Cleaners open a tank on a scrubbing machine every day to rinse it. Design its lid; the datum is the centre of the round opening.

- The opening is 230 mm in bore, in a flat rim 340 mm across.
- A foam ring, 248 mm outside and 232 inside, is glued under the lid and seals on the rim.
- At work the tank is under a vacuum of 14 kPa.
- A bought hinge at the back has a 2 mm leaf on top of the lid, held by two M4 × 10 screws at x ±20, 126 behind the centre. Its knuckles begin 142 behind.
- At the front there is room to 200 mm from the centre.
- It is lifted with one wet hand, without a catch.
- 300 a year, in contact with dirty water and detergent.

The vacuum holds the lid shut, so it needs no latch, only stiffness. On the foam's 240 mm mean circle 14 kPa presses with about 630 N. In 8 mm acrylic the stress at the middle is 1.26 × 0.014 × 120² / 8² ≈ 4 MPa, and the sag about 1.2 mm. At 5 mm it would sag nearly 5 mm.

The lid is a flat disc of 280 mm, laser-cut from sheet. It covers the foam with 16 mm to spare all round and stays 2 mm clear of the hinge's knuckles.

An 80 mm wide tongue stands 45 mm out at the front as a handle, in the same cut. The hinge's two holes are tapped M4 through the full thickness, so no nuts hang inside. They lie just outside the foam ring and can't leak air.

CAD program (FreeCAD, mm):

```python
"""Lid."""

import FreeCAD as App
import Part
from FreeCAD import Vector

SIDES = (-1, 1)
LID_D = 280
LID_T = 8

HINGE_HOLES = [[(s * 20, LID_D / 2 + v) for s in SIDES] for v in (19, -14)]

lid = Part.makeCylinder(LID_D / 2, LID_T)

tab = Part.makeBox(80, 80, LID_T, Vector(-40, -LID_D / 2 - 45, 0))
tab = tab.makeFillet(15, [e for e in tab.Edges if e.BoundBox.ZLength > LID_T / 2])
lid = lid.fuse(tab).removeSplitter()

holes = [Part.makeCylinder(2, LID_T + 2, Vector(u, v, -1)) for u, v in HINGE_HOLES[1]]
lid = lid.cut(holes)

result = lid
Part.show(result)
```
